A mower's blade holder, a 6 mm steel plate, has to hang from the engine's 25 mm crankshaft and turn with it at 3,200 rpm and 16 Nm, with knocks from stones. Below the belt pulley, 48 mm of shaft is left, and an 8 x 7 mm key reaches 43.5 mm down it; an M10 screw in the shaft's end pulls holder, this part and pulley up against a shoulder. The holder has an 8.5 mm hole 22 mm to each side of its centre, and the part turns inside a 66 mm opening in a belt guard. Wet grass surrounds it, and the yearly need is 600.

The end screw must clamp the stack and not bottom on the shaft. With 48 mm of shaft left, I make the adapter 52 mm long, so it stands 4 mm past the shaft's end.

Its diameter is 60 mm, 3 mm clear of the guard all round. That leaves 4 mm of steel outside the holder's two M8 threads and 5.5 mm between them and the bore. The threads are 18 mm deep and lie a quarter turn from the keyway, where the bore's wall is whole.

The key carries 16 Nm / 12.5 mm = 1,280 N on 43.5 x 3 mm, or 10 MPa, which leaves a large reserve for knocks.

I turn it from C45 bar, with bore and one face cut in the same chucking so that the holder runs true. Then the keyway is broached, the holes are drilled and tapped, and the part is zinc plated with its fits masked.

CAD program (OpenSCAD, mm):

```openscad
// Blade adapter.

$fn = 96;

KEY_PLAY = 0.06;
ENGINE_PULLEY = [74, 25, 8, 15.8];
ADAPTER_D = 60;
ADAPTER_L = 52;
ADAPTER_BOLTS = [-22, 22];
ADAPTER_TAP = 18;
CHAMFER = 0.5;
eps = 0.01;

// A blind tapped hole up from z = 0, with the drill's run-on and point.
module tapped(d, drill, depth) {
    floor_z = depth + 0.5 * d;
    rotate_extrude()
        polygon([
            [0, -eps],
            [d / 2, -eps],
            [d / 2, depth],
            [drill / 2, depth],
            [drill / 2, floor_z],
            [0, floor_z + drill / 2 / tan(70)],
        ]);
}

module keyed_bore(d, width, to, length) {
    translate([0, 0, -eps])
        linear_extrude(length + 2 * eps) {
            circle(d = d);
            translate([0, -(width + KEY_PLAY) / 2])
                square([to, width + KEY_PLAY]);
        }
}

module chamfered_cylinder(d, length, c) {
    rotate_extrude($fn = 192)
        polygon([
            [0, 0],
            [d / 2 - c, 0],
            [d / 2, c],
            [d / 2, length - c],
            [d / 2 - c, length],
            [0, length],
        ]);
}

difference() {
    chamfered_cylinder(ADAPTER_D, ADAPTER_L, CHAMFER);
    keyed_bore(ENGINE_PULLEY[1], ENGINE_PULLEY[2], ENGINE_PULLEY[3], ADAPTER_L);
    for (y = ADAPTER_BOLTS)
        translate([0, y, 0])
            tapped(8, 6.8, ADAPTER_TAP);
}
```
